- The part holds a gear motor still inside a turning wheel, and carries one of the wheel's bearings.
- Datum: distances along the axis from the rear end.
- Gear motor: 16 across, 35 long, mounting face at 35.2, pilot 6 across, two M2 holes 12 apart. Its terminals stand out 1.4 at the bottom of the rear end.
- Ball bearing: bore 20, from 4.7 to 8.7, pushed on from the front or the rear. It carries 28 N across the axis, lasting.
- Housing socket: bore 20.1 round the rear 3.7; two keys 3 wide, left and right, take the motor's torque, 0.3 N m at most.
- Room: the wheel's bore of 22.8, and 20 from 31.9 to 36.9, where it ends.
- Indoors, warmed by the motor. 100,000 a year, with no machining after forming.

The sleeve sits between a 16 mm motor and a bearing bore of 20 mm, so its wall can be only about 1.5 mm, under a load that never goes away. Glass-filled nylon, injection moulded, resists creep at that thickness.

A moulded seat can't hold a bearing fit by itself. So 24 small ribs reach a diameter 0.12 mm over the bearing's bore and are crushed as it is pressed on from the rear, up to a shoulder 22 mm across.

The bore is 16.2 mm at the motor's face and widens to the rear with the draft, so the motor slides in easily and is centred where it is screwed. A 1.3 mm end wall takes two countersunk screws.

Two notches in the tail fit over the housing's keys. At 9 mm radius, 0.3 N m puts 17 N on each. Their mouths flare, so the drive finds the keys. A 3.6 mm slot at the bottom lets the terminals out.

The model, in CadQuery:

```python
"""Motor sleeve."""

import math
import cadquery as cq

DRAFT = 0.7
SLOPE = math.tan(math.radians(DRAFT))
RIB = 1.2
PLAY = 0.2  # between mouldings that slide
REAR_BEARING, REAR_BEARING_Y = (20, 27, 4), 18.3  # 6704
SEAT_RIBS, SEAT_RIB_R, SEAT_GRIP, SEAT_R = 24, 0.6, 0.12, 0.2  # crush ribs of the moulded seats, their interference, and the seats' corners
MOTOR_Y = -12.2
GEARBOX_D = 16
MOTOR_BOSS_D = 6
MOTOR_HOLES = 12
MOTOR_SCREW_D = 2
MOTOR_SCREW_HEAD_D = 3.8
SLEEVE_TAIL, SLEEVE_END, TAIL_KEY_W, TAIL_LEAD, WIRE_SLOT = 23, 1.3, 3, 1, 3.6
TAIL_L = SLEEVE_TAIL - REAR_BEARING_Y


def lathe(*profile):
    """A body of revolution about Z through (radius, z)."""
    return cq.Workplane("XZ").polyline(profile).close().revolve(360, (0, 0, 0), (0, 1, 0))


def tail_notches(play):
    """The notches in the sleeve's tail for the two keys that take the motor's torque."""
    half = TAIL_KEY_W / 2 + play
    half_outline = [(half, TAIL_L - 0.3), (half + 0.05, TAIL_LEAD / 2), (half + TAIL_LEAD, -TAIL_LEAD / 2)]
    outline = half_outline + [(-y, z) for y, z in reversed(half_outline)]
    return cq.Workplane("YZ").polyline(outline).close().extrude(GEARBOX_D, both=True)


def crush_ribs(diameter, way, start, end):
    """Pointed ribs that stand into (-1) or out of (1) a moulded seat: they and the thin wall take up the moulding's scatter, and stand close so that the wall isn't bent between them."""
    r = SEAT_RIB_R
    rib = lathe((0, start), (r / 2, start), (r - (end - start) * SLOPE, start + 0.8), (r, end + 0.1), (0, end + 0.1)).val()
    return (
        cq.Workplane("XY")
        .polarArray((diameter + way * SEAT_GRIP) / 2 - way * r, 180 / SEAT_RIBS, 360, SEAT_RIBS)
        .eachpoint(lambda loc: rib.moved(loc), True)
    )


def countersink(head_d, shank_d):
    """The hole for a small screw's head and shank, down from z = 0."""
    head, shank = head_d / 2, shank_d / 2
    return lathe((0, 0), (head, 0), (head, -0.1), (shank, shank - head - 0.1), (shank, -1.5), (0, -1.5))


seat, bore = REAR_BEARING[0] / 2 - 0.02, GEARBOX_D / 2 + 0.1
tail, floor = TAIL_L, SLEEVE_TAIL - MOTOR_Y
shoulder, end = tail + REAR_BEARING[2], floor + SLEEVE_END

profile = [
    (bore + floor * SLOPE, 0),
    (seat - 0.6, 0),
    (seat - shoulder * SLOPE, 0.6),
    (seat, shoulder),
    (seat + 1, shoulder),
    (seat + 1, shoulder + RIB),
    (seat - 0.25, shoulder + RIB),
    (seat - 0.6, end - 0.4),
    (seat - 1, end),
    (MOTOR_BOSS_D / 2 + 0.1, end),
    (MOTOR_BOSS_D / 2 + 0.1, floor),
    (bore, floor),
]
section = (
    cq.Sketch()
    .polygon(profile + profile[:1])
    .vertices(cq.selectors.NearestToPointSelector((seat, shoulder, 0)))
    .fillet(SEAT_R)
)
sleeve = cq.Workplane("XZ").placeSketch(section).revolve(360, (0, 0, 0), (0, 1, 0))
sleeve = sleeve.union(crush_ribs(REAR_BEARING[0], 1, tail, shoulder))

# a slot in the tail for the terminals
slot_top, slot_bottom = WIRE_SLOT / 2, WIRE_SLOT / 2 + tail * SLOPE
wire_slot = (
    cq.Workplane("XZ", origin=(0, -5, 0))
    .polyline([(-slot_top, tail - 0.3), (slot_top, tail - 0.3), (slot_bottom, -0.3), (-slot_bottom, -0.3)])
    .close()
    .extrude(10)
)
sleeve = sleeve.cut(wire_slot).cut(tail_notches(PLAY / 2))

screw_hole = countersink(MOTOR_SCREW_HEAD_D, MOTOR_SCREW_D + PLAY)
for x in (-MOTOR_HOLES / 2, MOTOR_HOLES / 2):
    sleeve = sleeve.cut(screw_hole.translate((x, 0, end)))

result = sleeve
```
